Two of these per switch, 40,000 a year, guide and screen a 25-gigabit SFP28 module (14 x 8.95 mm of room, 48.8 mm long to SFF-8432) on a 2.0 mm circuit board. From the middle of the mouth at the board's top, a connector 11.2 wide and 5.4 high stands from 38.4 to 47.6 back; a 0.25 mm floor joins the side walls by 3 mm tabs at 2.5, 17, 25 and 33; an earthing band wraps the nose from 7.5 to 9.5; board holes of 1.05 lie 7.125 either side at 13, 21, 29, 37 and 45, and 5.5 either side at 48.7; supply tracks pass under the rear edge within 2.7 of the middle. A 2.2 mm square light pipe rests on top at 17 back and must be held in line, the module gives off heat, and a 90 N forward pull comes in through the floor's tabs.

The shell must solder, weld and carry 90 N in a very thin wall. Phosphor bronze strip, 0.25 mm and bought nickel-plated, does all three; a progressive die cuts and bends it.

Roof, sides and rear wall are one piece. Twelve pins of 0.8 mm continue straight down from the walls, so the pull stays in the walls' plane: ten side pins give 2.0 mm², or 45 MPa of shear. They are 2.8 mm long and stand 0.8 mm through the board.

Notches 3.1 mm wide in the lower edges take the floor's tabs, and one more clears the band's corners. An arch of 7 x 0.5 mm in the rear wall keeps it off the supply tracks.

Eight 2.5 mm holes in the roof let heat out. Two lips bent up from it, 2.4 mm apart, hold the light pipe in line.

The model, in CadQuery:

```python
"""Cage shell."""

import cadquery as cq

CAGE_W, CAGE_H, CAGE_L, CAGE_T = 14, 8.95, 48.8, 0.25
CAGE_TOP = CAGE_H + 2 * CAGE_T
CAGE_R, CAGE_REAR_R = 0.5, 0.75  # bends in phosphor bronze, across and along its grain
CAGE_PINS = [13, 21, 29, 37, 45]
CAGE_PIN_W = 0.8
CAGE_PIN_L = 2.8
CAGE_REAR_PIN = 5.5
CAGE_ARCH_W, CAGE_ARCH_H = 7, 0.5  # the earthed rear wall stands clear of the module's supply tracks
CAGE_VENTS, CAGE_VENT_D = [(x, y) for x in (-3.5, 3.5) for y in (22, 28, 34, 40)], 2.5
FLOOR_TABS = [2.5, 17, 25, 33]
FLOOR_TAB_W = 3
SLIT = 0.5
PIPE = 2.2  # square light pipe
PIPE_PROP_Y = 17
GUIDE_L, GUIDE_GAP, GUIDE_H = 4, PIPE + 0.2, 1.2  # lips that aim the pipe at its hole
GUIDE_ROOT, GUIDE_CUT = 0.5, 2.9  # the opening that each is bent up from, from the roof's middle
BAND_FRONT = 7.5
BAND_REAR = 9.5
CAGE_NOTCHES = [*FLOOR_TABS, (BAND_FRONT + BAND_REAR) / 2]  # in the walls, for the floor and the band


def bent(width, length, height, inner_width, inner_length, edges, radius):
    """Bent sheet on z = 0, open below, with its bends at the given edges."""
    centered = (True, False, False)
    outer = cq.Workplane("XY").box(width, length, height, centered=centered)
    inner = cq.Workplane("XY").box(inner_width, inner_length, height - CAGE_T, centered=centered)
    return outer.edges(edges).fillet(radius + CAGE_T).cut(inner.edges(edges).fillet(radius))


def channel(inner_width, length, height):
    """Sheet bent down at both sides, along y."""
    return bent(inner_width + 2 * CAGE_T, length, height, inner_width, length, "|Y and >Z", CAGE_R)


t, x = CAGE_T / 2, (CAGE_W + CAGE_T) / 2
shell = channel(CAGE_W, CAGE_L - CAGE_T - CAGE_REAR_R, CAGE_TOP)

# rear wall
rear_w = CAGE_W - 2 * CAGE_R
rear = bent(rear_w, 2, CAGE_TOP, rear_w, 2 - CAGE_T, "|X and >Y and >Z", CAGE_REAR_R)
shell = shell.union(rear.translate((0, CAGE_L - 2, 0)))

side_pins = (
    cq.Workplane("XY")
    .pushPoints([(s * x, y) for s in (-1, 1) for y in CAGE_PINS])
    .rect(CAGE_T, CAGE_PIN_W)
    .extrude(-CAGE_PIN_L)
)
rear_pins = (
    cq.Workplane("XY")
    .pushPoints([(s * CAGE_REAR_PIN, CAGE_L - t) for s in (-1, 1)])
    .rect(CAGE_PIN_W, CAGE_T)
    .extrude(-CAGE_PIN_L)
)
shell = shell.union(side_pins).union(rear_pins)

arch = cq.Workplane("XY").center(0, CAGE_L - t).rect(CAGE_ARCH_W, CAGE_T).extrude(CAGE_ARCH_H)
notches = (
    cq.Workplane("XY")
    .pushPoints([(0, y) for y in CAGE_NOTCHES])
    .rect(2 * CAGE_W, FLOOR_TAB_W + 0.1)
    .extrude(CAGE_T)
)
vents = (
    cq.Workplane("XY", origin=(0, 0, CAGE_TOP))
    .pushPoints(CAGE_VENTS)
    .circle(CAGE_VENT_D / 2)
    .extrude(-CAGE_T)
)
guide_cuts = (
    cq.Workplane("XY", origin=(0, 0, CAGE_TOP))
    .pushPoints([(s * (GUIDE_ROOT + GUIDE_CUT) / 2, PIPE_PROP_Y) for s in (-1, 1)])
    .rect(GUIDE_CUT - GUIDE_ROOT, GUIDE_L + 2 * SLIT)
    .extrude(-CAGE_T)
)
shell = shell.cut(arch).cut(notches).cut(vents).cut(guide_cuts)

# lips for the light pipe
lips = (
    channel(GUIDE_GAP, GUIDE_L, GUIDE_H + CAGE_T)
    .rotate((0, 0, 0), (1, 0, 0), 180)
    .translate((0, PIPE_PROP_Y + GUIDE_L / 2, CAGE_TOP + GUIDE_H))
)

result = shell.union(lips)
```
